Eight bridges of a four-pole 630 A changeover switch ride, beside arcs and copper at 110 °C, on a part that slides 30 mm sideways in a channel 40.6 mm high (6,000 a year). From pole A's centre and the blades' mid-plane, poles lie at x 0, 65, 130 and 195 mm, each with two copper bridges of 72 × 8.9 × 6 mm at ±4.55, 2.6 mm back, which lift 0.4 mm under 7.5 mm springs, 6.4 mm long at first, then of 46 N, and have outer notches of 8 × 1.2 mm (right y −10, left +10). A 5.2 mm spacer and a cap join in front, by 3.5 mm tapping screws that reach 11 mm back at x 32.5 and 97.5, and by an M3 screw that runs through into the slider at x 162.5; behind, a 4 mm slider, 17 mm back, pushes at x 151.5 and 173.5 through 8 mm holes, and buffers at x 65 ±31 when pressed, 26 mm back, stop it with an estimated 1.8 kN.

An insulator that stays stiff at 110 °C and resists arcs points to BMC, a thermoset, compression moulded.

- **Windows:** 19.2 mm wide at the mouth with 3° of draft, they still leave 0.24 mm beside the 18 mm pair at their floor. Their ends are open, so the 72 mm bridges reach past the 40 mm beam. Keys in the notches hold each bridge lengthwise.
- **Back:** pockets between the poles go as deep as the windows, which leaves a slab of even thickness, 7.6 mm. The spring seats leave 2 mm of it.
- **Heel:** 32 mm wide between buffers 62 mm apart when pressed, it gives the 30 mm stroke. It stands 15 mm off the slab and is cored from behind. Near its root the stop causes 1,800 × 8 / 4,600 mm³ = 3.1 MPa.
- **Slider:** two 7.8 mm pegs take its thrust, so the screw between them only holds it on.

The part in FreeCAD (millimetres):

```python
"""Contact carrier. Its back is a slab of even thickness, from which the heel stands."""

import math

import FreeCAD as App
import Part
from FreeCAD import Vector

DRAFT = 0.6
SHUT_OFF = 3  # draft of a window that breaks a moulded wall
PLAY = 0.2  # a side, on moulded and laser-cut faces
LEVER = 4  # the slider's thickness
PITCH = 65
POLES = [k * PITCH for k in range(4)]
PARTITIONS = [x + PITCH / 2 for x in POLES[:-1]]
WALL = 3.5
BAR = 6
CARRIER_END = 13
CARRIER_HALF = 20
CARRIER_DEPTH = 17
BRIDGE_WIDTH = 8.9
BRIDGE = 6
BRIDGE_LIFT = 0.8
BRIDGE_PAIR, BRIDGE_X = 2 * BRIDGE_WIDTH + PLAY, (BRIDGE_WIDTH + PLAY) / 2
SPACER_HALF = BAR / 2 - 0.4
BRIDGE_KEY, BRIDGE_KEY_Y, BRIDGE_WINDOW, WINDOW_DEPTH = (1.2, 8), 10, BRIDGE_PAIR + 1.2, SPACER_HALF + BRIDGE + BRIDGE_LIFT
CARRIER_CORING = (PITCH - BRIDGE_WINDOW - 2 * WALL, 2 * (CARRIER_HALF - WALL))
CARRIER_PILOT = 2.9
CARRIER_HOLE = 3.9
CARRIER_BOSS = 13
CONTACT_SPRING = (7.5, 1, 6.4)  # outside, wire, fitted length; 46 N when closed
SPRING_SEAT, SPRING_FLOOR = CONTACT_SPRING[0] + 2 * PLAY, SPACER_HALF + BRIDGE + CONTACT_SPRING[2]
SLIDER_PEG, SLIDER_PEGS, SLIDER_SCREW = 8, [(PARTITIONS[-1] + s * 11, 0) for s in (1, -1)], (PARTITIONS[-1], 0)
HEEL, HEEL_DEPTH, HEEL_CORING, HEEL_CORING_Y, HEEL_X = (32, 29), 15, (18, 6), 6, POLES[1]  # on the carrier's back; it runs between the buffers


def centred(width, height, radius, z):
    """A rectangular wire about the Z axis, with rounded corners if it has a radius."""
    x, y = width / 2, height / 2
    if not radius:
        return Part.makePolygon([Vector(-x, -y, z), Vector(x, -y, z), Vector(x, y, z), Vector(-x, y, z), Vector(-x, -y, z)])
    a, b = x - radius, y - radius
    up = Vector(0, 0, 1)
    return Part.Wire([
        Part.LineSegment(Vector(-a, -y, z), Vector(a, -y, z)).toShape(),
        Part.makeCircle(radius, Vector(a, -b, z), up, 270, 360),
        Part.LineSegment(Vector(x, -b, z), Vector(x, b, z)).toShape(),
        Part.makeCircle(radius, Vector(a, b, z), up, 0, 90),
        Part.LineSegment(Vector(a, y, z), Vector(-a, y, z)).toShape(),
        Part.makeCircle(radius, Vector(-a, b, z), up, 90, 180),
        Part.LineSegment(Vector(-x, b, z), Vector(-x, -b, z)).toShape(),
        Part.makeCircle(radius, Vector(-a, -b, z), up, 180, 270),
    ])


def row(xs, y=0):
    return [(x, y) for x in xs]


def pad(width, height, radius, start, end, spots, draft=DRAFT):
    """Moulded blocks that narrow from start to end."""
    inset = abs(end - start) * math.tan(math.radians(draft))
    wide = centred(width, height, radius, start)
    narrow = centred(width - 2 * inset, height - 2 * inset, radius - inset if radius else 0, end)
    block = Part.makeLoft([wide, narrow], True, True)
    return [block.translated(Vector(x, y, 0)) for x, y in spots]


def boss(diameter, start, end, spots):
    """Round bodies which narrow from start to end by the draft."""
    length = abs(end - start)
    tip = diameter / 2 - length * math.tan(math.radians(DRAFT))
    return [Part.makeCone(diameter / 2, tip, length, Vector(x, y, start), Vector(0, 0, 1 if end > start else -1)) for x, y in spots]


def carrier_half(coring):
    """Z = 0 is the middle of the spacer between the two halves. Each pole has a keyed window for two bridges, and seats for their springs."""
    keys = [(x + s * (BRIDGE_PAIR / 2 + PLAY), -s * BRIDGE_KEY_Y) for x in POLES for s in (1, -1)]
    half = pad(POLES[-1] + 2 * CARRIER_END, 2 * CARRIER_HALF, 1.5, -SPACER_HALF, -CARRIER_DEPTH, [(POLES[-1] / 2, 0)])[0]
    half = half.cut(pad(BRIDGE_WINDOW, 2 * (CARRIER_HALF + WALL), 0, -SPACER_HALF, -WINDOW_DEPTH, row(POLES), SHUT_OFF))
    half = half.fuse(pad(2 * BRIDGE_KEY[0], BRIDGE_KEY[1] - 2 * PLAY, 0.6, -WINDOW_DEPTH, -SPACER_HALF, keys)).removeSplitter()
    half = half.cut(boss(SPRING_SEAT, -WINDOW_DEPTH, -SPRING_FLOOR, row(x + s * BRIDGE_X for x in POLES for s in (1, -1))))
    half = half.cut(pad(*CARRIER_CORING, 3, -SPACER_HALF, -coring, row(PARTITIONS)))
    return half.fuse(boss(CARRIER_BOSS, -coring, -SPACER_HALF, row(PARTITIONS))).removeSplitter()


part = carrier_half(WINDOW_DEPTH)
part = part.fuse(pad(*HEEL, 2, -CARRIER_DEPTH, -CARRIER_DEPTH - HEEL_DEPTH, row([HEEL_X]))).removeSplitter()
heel_foot = [
    e for e in part.Edges
    if abs(e.CenterOfMass.z + CARRIER_DEPTH) < 0.01
    and abs(e.CenterOfMass.x - HEEL_X) < HEEL[0] / 2 + 0.01
    and abs(e.CenterOfMass.y) < HEEL[1] / 2 + 0.01
]
part = part.makeFillet(2, heel_foot)
heel_corings = [(HEEL_X, s * HEEL_CORING_Y) for s in (1, -1)]
part = part.cut(pad(*HEEL_CORING, 2.5, -CARRIER_DEPTH - HEEL_DEPTH, -CARRIER_DEPTH - 1, heel_corings))
part = part.cut(boss(CARRIER_PILOT, -SPACER_HALF, -12, row(PARTITIONS[:-1])))
# Two pegs take the slider's thrust; the screw between them holds it on
part = part.cut(boss(CARRIER_HOLE, -SPACER_HALF, -CARRIER_DEPTH, [SLIDER_SCREW]))
part = part.fuse(boss(SLIDER_PEG - PLAY, -CARRIER_DEPTH, PLAY - CARRIER_DEPTH - LEVER, SLIDER_PEGS)).removeSplitter()

result = part
Part.show(result)
```
